Each end of an open HTD 5M belt, 20 mm wide with a 1.5 mm back and 2.1 mm teeth, is held under a moving carriage with up to 234 N, and must stay in its holder by itself while the carriage is lowered on. Heights count down from the pocket roof that the holder is drawn up to: the belt's back bears on a flat rib, 18 mm wide, at 3.75 mm, a rail's top passes at 6 mm, and a channel in it, 26 mm wide, is 11.5 mm deep from the roof. The pocket is 34 mm long and 40 mm wide, two M4 screws come down 14 mm either side of the centreline and 10.5 mm from the pocket's middle toward the carriage's end, with 5.4 mm of thread to spare for the holder and in slots that let it be pushed 3 mm along to tension the belt, and 2,000 holders are needed a year.

The belt is held by its teeth and pressed from behind, so the clamp is a toothed tray with wings for the screws, milled from 6061-T6 bar in two set-ups and anodised.

Six grooves at 5 mm pitch make it 30 mm long and share 234 N at 39 N a tooth. They are 2.8 mm wide for 3 mm teeth, so the belt stays put once pressed in.

The bed lies 5.1 mm down. With the 1.5 mm back on it, the belt stands 0.15 mm past the rib and is squeezed by that much when the wings meet the roof.

The wings are 37 mm wide and 5.4 mm thick, so they use all of the screws' thread and pass 0.6 mm above the rail. Below them the body narrows to 24.8 mm, leaving 0.6 mm each side in the channel, and ends at 9.5 mm, 2 mm above its floor.

The part in FreeCAD (millimetres):

```python
"""Belt clamp. Origin: on the wings' top, over the middle of the toothed bed; +x toward the carriage's end."""

import math
import FreeCAD as App
import Part
from FreeCAD import Vector

FOOT_T = 7
LEAD_IN = 0.5
AXLE_H = 27
BELT_PITCH = 5
BELT_BACK = 1.5
CORD_OFFSET = 0.57
PULLEY_TEETH = 18
LEAD = PULLEY_TEETH * BELT_PITCH
PITCH_R = LEAD / (2 * math.pi)
PULLEY_R = PITCH_R - CORD_OFFSET
AXLE_Z = FOOT_T + AXLE_H
TABLE_Z = 60
WEB_T = 7
KEEL_T = TABLE_Z - AXLE_Z - PULLEY_R - BELT_BACK
CLAMP_SCREW_X = 35
CLAMP_SCREW_Y = 14
CLAMP_TEETH, CLAMP_END = 6, 39.5
CLAMP_L = CLAMP_TEETH * BELT_PITCH
CLAMP_W, CLAMP_R, CLAMP_WING_T, CLAMP_BODY_W, CLAMP_H, CLAMP_BED_W = 37, 2, 5.4, 24.8, 9.5, 21
BELT_SQUEEZE = 0.15
CLAMP_BED = KEEL_T + BELT_BACK - BELT_SQUEEZE - WEB_T
CLAMP_GROOVE_W, CLAMP_GROOVE_DEPTH, CLAMP_GROOVE_R = 2.8, 2.3, 1.1  # the belt's teeth are pressed in and stay
SIDES = (-1, 1)


def box_down(length, width, height, x=0, top=0):
    """Box centred on (x, 0), hanging down from z = top."""
    return Part.makeBox(length, width, height, Vector(x - length / 2, -width / 2, top - height))


def round_corners(box, radius):
    """Box with its four upright edges rounded."""
    upright = [e for e in box.Edges if e.BoundBox.XLength < 1e-3 and e.BoundBox.YLength < 1e-3]
    return box.makeFillet(radius, upright)


clamp = round_corners(box_down(CLAMP_L, CLAMP_W, CLAMP_WING_T), CLAMP_R)
clamp = clamp.fuse(box_down(CLAMP_L, CLAMP_BODY_W, CLAMP_H)).removeSplitter()
clamp = clamp.cut(box_down(CLAMP_L, CLAMP_BED_W, CLAMP_BED)).removeSplitter()
clamp = clamp.makeChamfer(LEAD_IN, [e for e in clamp.Edges if abs(e.CenterOfMass.z) < 1e-3])

cutters = []
for i in range(CLAMP_TEETH):
    x = (i - (CLAMP_TEETH - 1) / 2) * BELT_PITCH
    groove = box_down(CLAMP_GROOVE_W, CLAMP_BED_W, CLAMP_GROOVE_DEPTH, x, -CLAMP_BED)
    cutters.append(round_corners(groove, CLAMP_GROOVE_R))
for s in SIDES:
    base = Vector(CLAMP_SCREW_X - CLAMP_END + CLAMP_L / 2, s * CLAMP_SCREW_Y, -CLAMP_H - 1)
    cutters.append(Part.makeCylinder(4 / 2, CLAMP_H + 2, base))

result = clamp.cut(cutters).removeSplitter()
Part.show(result)
```
